One finger, pushing rearward with 15 N at most, must free the lid of a small test socket; otherwise this part keeps it shut. Datum: centre of the board's top face, y rearward, z up, lid pressed fully down, mm.

It turns on a 1.5 pin at y -9.5, z 15.4, held in lid ears that start at x ±8.2, with round bosses of radius 1.75. The lid's front face behind is at y -7.4. Above z 17.3 a lid bar at y -8.36 ends the travel. A spring 3.0 in diameter pushes forward at y -9.85, z 19.4, with 4.1 N at rest and 5.7 N when released.

The base has a catch at each front corner, outside x ±8.75: front edge y -9.85, underside z 7.65, with a ramp above. Together they pull with 7.5 N. The lid needs 0.35 of over-travel to engage. Cable plugs in front reach z 16.5. Between the catches a fixed frame comes forward to y -9.1, with its top at z 11.0.

Temperature runs from -40 to 105 °C, and we need 10,000 a year.

A rocker suits a rearward push: the top goes back and the claws below swing forward, off the catches. The button reaches z 21.4, so the finger works above the plugs.

The claws reach 0.7 under the catches, with their upper faces at z 7.30 for the over-travel. The middle of that bite is at y -9.5, straight below the pin, so the pull doesn't turn the latch. Ten degrees moves the claws 8.1 × sin 10° = 1.4, twice the bite. Ramps under the claws let them ride over the catches on shutting.

At the top edge the spring alone asks for 4.1 × 4/6 = 2.7 N to start; friction at the claws adds to that.

Glass-filled PPS is moulded in one piece. Each claw is 2.7 wide and 1.25 thick. Its 3.75 N acts about 1.3 off centre and bends it at only 7 MPa. The body is cored from behind and below, the pin bore is a free 1.70, and a round recess marks the front.

CAD program (CadQuery, mm):

```python
"""Latch."""

import math

import cadquery as cq

DRAFT = 0.5
BASE_X = 11.6
FRONT = -11.4
CATCH_Y = -9.85
CATCH_Z = 7.65
EJECTOR_D = 2
LEAD_IN = 30
PIN_FREE = 1.7
LID_FRONT = -7.4
EAR_X = 8.1
LATCH_TOP, SHOULDER_Z, DIMPLE_Z, DIMPLE_D, DIMPLE_H, PIP_D = 21.4, 13.9, 17.2, 2.1, 0.6, 0.9
CLAW_X, CLAW_Z, CLAW_T, CLAW_ROOT, LATCH_HEEL = 8.9, 6.1, 1.25, 10.8, 11.7
LATCH_CORES, LATCH_PAD_SPAN = [((5, 7.9), (-10.2, -8.6)), ((5.5, 7.9), (-10.6, -8.6))], 5.4
PIVOT_Y, PIVOT_Z, EYE_R, HUB_Z, BUTTON_Y = -9.5, 15.4, 1.75, (16.3, 17.5), -9.4  # a rocker: its upper front face is pushed rearward
BITE = 0.7
OVERTRAVEL = 0.35
LATCH_SPRING_D = 3
LATCH_SPRING_Y = -9.85
LATCH_SPRING_Z = 19.4
HOLLOW_X, HOLLOW_Y, HOLLOW_Z = 4, -10.2, (12.5, 13.7)


def spans(size):
    """One size is a half width; two limits give a mirrored pair."""
    return [size, (-size[1], -size[0])] if isinstance(size, tuple) else [(-size, size)]


def block(x, y, z, angle=DRAFT):
    """A rectangular boss or pocket, symmetric in x, drafted so that it narrows from z[0] to z[1]."""
    inset = abs(z[1] - z[0]) * math.tan(math.radians(angle))

    def taper(low, high):
        return [(low, z[0]), (high, z[0]), (high - inset, z[1]), (low + inset, z[1])]

    front = cq.Workplane("XZ", origin=(0, y[1] + 1, 0))
    for x0, x1 in spans(x):
        front = front.polyline(taper(x0, x1)).close()
    side = cq.Workplane("YZ", origin=(-2 * BASE_X, 0, 0)).polyline(taper(*y)).close().extrude(4 * BASE_X)
    return front.extrude(y[1] - y[0] + 2).intersect(side)


def across(x0, x1, outline):
    """A side outline of (y, z) points, extruded across x."""
    return cq.Workplane("YZ", origin=(x0, 0, 0)).polyline(outline).close().extrude(x1 - x0)


def front_round(x, z, d, y):
    """A boss or hole from y[0] back to y[1]."""
    return cq.Workplane("XZ", origin=(x, y[1], z)).circle(d / 2).extrude(y[1] - y[0])


CLAW_FACE = CATCH_Z - OVERTRAVEL
CLAW_RAMP = [(CATCH_Y - 0.05, CLAW_Z), (CATCH_Y + BITE, CLAW_FACE - 0.25)]
THROAT = [(CATCH_Y + BITE, CLAW_FACE), (FRONT + CLAW_T, CLAW_FACE), (FRONT + CLAW_T, CATCH_Z + 0.7), (LID_FRONT, LATCH_HEEL)]  # with a gusset
CLAW_GAP = (CLAW_X, (FRONT - 1, 0), (CLAW_ROOT, CLAW_Z))
CLAW_LEAD = (CLAW_X + 0.45, (FRONT - 1, LID_FRONT), (CLAW_Z, CLAW_FACE))
LATCH_RELIEF = [(FRONT, CLAW_ROOT), (LID_FRONT, LATCH_HEEL), (LID_FRONT, CLAW_ROOT)]
LATCH_BACK = [(LID_FRONT, PIVOT_Z - EYE_R - 0.25), (LID_FRONT - 0.1, HUB_Z[0]), (BUTTON_Y + 0.1, HUB_Z[1]), (BUTTON_Y, LATCH_TOP)]


def latch_hollow(reach):  # cores the latch from behind
    depth = reach - HOLLOW_Y
    flare = depth * math.tan(math.radians(2 * DRAFT))
    mouth = (
        cq.Sketch()
        .rect(2 * (HOLLOW_X + flare), HOLLOW_Z[1] - HOLLOW_Z[0] + 2 * flare)
        .vertices()
        .fillet(0.4 + flare)
    )
    return (
        cq.Workplane("XZ", origin=(0, reach, sum(HOLLOW_Z) / 2))
        .placeSketch(mouth)
        .extrude(depth, taper=2 * DRAFT)
    )


# claws, shoulders, and the body with its upright button
latch = block(BASE_X, (FRONT, 0), (CLAW_Z, SHOULDER_Z))
latch = latch.union(block(EAR_X, (FRONT, 0), (CLAW_Z, LATCH_TOP)))
latch = latch.cut(across(-BASE_X, BASE_X, [*CLAW_RAMP, *THROAT, *LATCH_BACK, (1, LATCH_TOP), (1, CLAW_Z)]))
ear_room = across(
    EAR_X - 0.05,
    BASE_X,
    [LATCH_BACK[0], (LID_FRONT, SHOULDER_Z), (PIVOT_Y - 1.3, SHOULDER_Z), (PIVOT_Y - 0.7, LATCH_BACK[0][1])],
)
latch = latch.cut(ear_room).cut(ear_room.mirror("YZ"))  # room for the ears' eyes
latch = latch.cut(block(*CLAW_GAP, -DRAFT))
latch = latch.cut(across(-CLAW_X, CLAW_X, LATCH_RELIEF))  # clears the frame as the latch turns
latch = latch.cut(block(*CLAW_LEAD, LEAD_IN))  # centres the claws on the base
for x, y in LATCH_CORES:
    latch = latch.cut(block(x, y, (CLAW_ROOT, SHOULDER_Z - 0.9)))
latch = latch.cut(latch_hollow(LID_FRONT + 1))
for x in (-LATCH_PAD_SPAN / 2, LATCH_PAD_SPAN / 2):
    rim = cq.Wire.makeCircle(
        EJECTOR_D / 2,
        cq.Vector(x, PIVOT_Y, (CLAW_ROOT + LATCH_HEEL) / 2 + 0.1),
        cq.Vector(0, CLAW_ROOT - LATCH_HEEL, LID_FRONT - FRONT),
    )
    pad = cq.Solid.extrudeLinear(cq.Face.makeFromWires(rim), cq.Vector(0, 0, -1))
    latch = latch.cut(cq.Workplane(obj=pad))
latch = latch.cut(
    block(LATCH_SPRING_D / 2 + 0.15, (LATCH_SPRING_Y - 0.02, 0), (LATCH_TOP, LATCH_SPRING_Z - LATCH_SPRING_D / 2 - 0.2))
)  # the spring's seat
latch = latch.cut(cq.Workplane("YZ", origin=(-BASE_X, PIVOT_Y, PIVOT_Z)).circle(PIN_FREE / 2).extrude(2 * BASE_X))
latch = latch.cut(front_round(0, DIMPLE_Z, DIMPLE_D, (FRONT, FRONT + DIMPLE_H)))  # round recess with a pip
latch = latch.union(front_round(0, DIMPLE_Z, PIP_D, (FRONT + DIMPLE_H / 2, FRONT + DIMPLE_H)))

result = latch
```
